The large pulley of an orbital shaker hangs under the main bearing and also houses a ball balancer. Depths are measured down from the bearing's lower face.

- Shaft: 7.99 mm, ending at 12 mm with an M4 thread; a flat for a set screw at 7.3 mm.
- It clamps the bearing's inner ring (11.5 mm across) and must not touch the outer.
- A retaining plate with a 14 mm hole holds the bearing's outer ring from below and reaches down to 1.52 mm.
- A steel weight with a 16 mm bore, 6.35 mm thick, sits on it from 4.15 to 10.5 mm. The weight's M3 set screw must reach the shaft through it.
- Flat rubber belt, 5 x 0.6 mm, centred at 15.5 mm, from an 18 mm pulley 62 mm away. Shaft speed 1,400 rpm from a motor of at most 5,000.
- Six loose 6 mm steel balls must be able to offset 90 g mm; a separate cap closes them in from below. A screw in the shaft's M4 thread draws the cap up against the pulley, and so the pulley against the bearing.
- A cover plate lies at 22 mm.
- 2,000 a year.

A rim of 60 mm gives 60.6 / 18.6 = 3.26 to 1, so the motor turns at 4,560 rpm. That rim is large enough to hold the balls inside it. Turned from aluminium bar, it gets bore, ball track and crown in one chucking, so all three run true; the hub follows in a second.

The track is 54 mm across, so the balls run at 24 mm radius. Bunched together they offset about 6 x 0.89 x 24 x 0.91 = 117 g mm. Rim walls of 2.7 to 3 mm and a 2 mm web remain.

The rim is 10 mm wide for a 5 mm belt and crowned by 0.3 mm, which keeps the belt centred without flanges. The hub is 15.96 mm for the weight, with a 3.2 mm cross hole that lets the set screw through to the flat. Its neck narrows to 10.4 mm, so it meets only the bearing's inner ring. The neck is 2.5 mm long, which keeps the hub 1 mm below the retaining plate.

CAD program (build123d, mm):

```python
"""Pulley. The hollow underneath is the track of the ball balancer, which trims for the load of tubes.

z runs upward, and the bearing's lower face lies at z = 27 (CHASSIS_Z), so a depth in the brief is 27 - z.
"""

from build123d import *

BORE = 8
SHOULDER_D = 10.4
CHASSIS_Z = 27
PULLEY_Z, PULLEY_W, PULLEY_D, CROWN, HUB_D, HUB_PLAY, HUB_TOP, HUB_HOLE = 6.5, 10, 60, 0.3, 16, 0.04, 24.5, 3.2
LOWER_Z = PULLEY_Z + PULLEY_W
LOWER_T = 6.35
SET_Z = LOWER_Z + LOWER_T / 2
TRACK_D = 54
TRACK_TOP = 14.5
BELT_Z = PULLEY_Z + PULLEY_W / 2
UP = (Align.CENTER, Align.CENTER, Align.MIN)


def crowned(d, inner, outer, hole):
    """A pulley with a crowned rim and a hole for a set screw; its outline runs from the rim's foot through inner and outer to the rim's top."""
    foot, top = (d / 2 - CROWN, PULLEY_Z), (d / 2 - CROWN, PULLEY_Z + PULLEY_W)
    with BuildPart() as p:
        with BuildSketch(Plane.XZ):
            with BuildLine():
                Polyline(foot, *inner, *outer, top)
                ThreePointArc(top, (d / 2, BELT_Z), foot)
            make_face()
        revolve(axis=Axis.Z)
        with Locations((0, 0, SET_Z)):
            Cylinder(hole / 2, d, rotation=(0, 90, 0), align=UP, mode=Mode.SUBTRACT)
    return p.part


hub = (HUB_D - HUB_PLAY) / 2

result = crowned(PULLEY_D, [(TRACK_D / 2, PULLEY_Z), (TRACK_D / 2, TRACK_TOP), (BORE / 2, TRACK_TOP), (BORE / 2, CHASSIS_Z)],
               [(SHOULDER_D / 2, CHASSIS_Z), (SHOULDER_D / 2, HUB_TOP), (hub, HUB_TOP), (hub, PULLEY_Z + PULLEY_W)], HUB_HOLE)
```
